Two of these sit half hidden in the front paws of a walking toy, so 200,000 a year. They are not driven. They must roll freely without oil while the front body yaws about 3° to each side with every step.

Each turns on a fixed steel axle 2.0 mm across, 9 mm above the floor. The paw is hollow, and the wheel comes out through a slot in its sole, 13.4 mm wide and cut to a radius of 9.6 mm or more about that axle. Inside, two bosses round the axle, 4.8 mm across, stand 12.6 mm apart. The toy weighs up to 320 g, runs at about 30 mm/s on smooth floors, and may land on one wheel from 850 mm.

The axle height fixes the diameter at 18 mm, which leaves 0.6 mm or more to the ends of the slot. Acetal runs dry on steel and stands the knocks. Its bore is 2.2 mm, for 0.2 mm of play, and the width of 12 mm leaves 0.3 mm at each boss.

The tread is a barrel: 18 mm across in the middle and 12.8 mm at the ends. It touches the floor in a narrow band, so the paw can yaw without scrubbing a wide edge.

Injection moulding parts it on the crown. Both sides are cored down to a 1.8 mm web, which leaves a hub over the full width, with 1.3 mm of wall at the web and 1.2 mm at the ends, so the wheel stays square on its axle. The rim is still up to 3.8 mm thick beside the web, and needs holding pressure against sinks.

The part in CadQuery (millimetres):

```python
"""Front wheel. Its axle lies along Z here, and the origin is in the middle of the wheel."""

import cadquery as cq

WHEEL_D = 18
WHEEL_W = 12
AXLE_D = 2
WHEEL_BORE = 2.2


def turned(profile):
    """A profile of (radius, height) revolved about the Z axis."""
    return cq.Workplane("XZ").polyline(profile).close().revolve(360, (0, 0, 0), (0, 1, 0))


def wheel_coring(radius, mouth):
    hub = AXLE_D / 2 + 1.4
    return turned([(hub, 0.9), (radius, 0.9), (radius + 0.1, mouth), (hub - 0.1, mouth)])


r, half = WHEEL_D / 2, WHEEL_W / 2
coring = wheel_coring(r - 3.8, half + 1)
wheel = (
    cq.Workplane("XZ")
    .moveTo(r - 2.6, -half)
    .threePointArc((r, 0), (r - 2.6, half))
    .lineTo(WHEEL_BORE / 2, half)
    .lineTo(WHEEL_BORE / 2, -half)
    .close()
    .revolve(360, (0, 0, 0), (0, 1, 0))
    .cut(coring)
    .cut(coring.mirror("XY"))
)

result = wheel
```
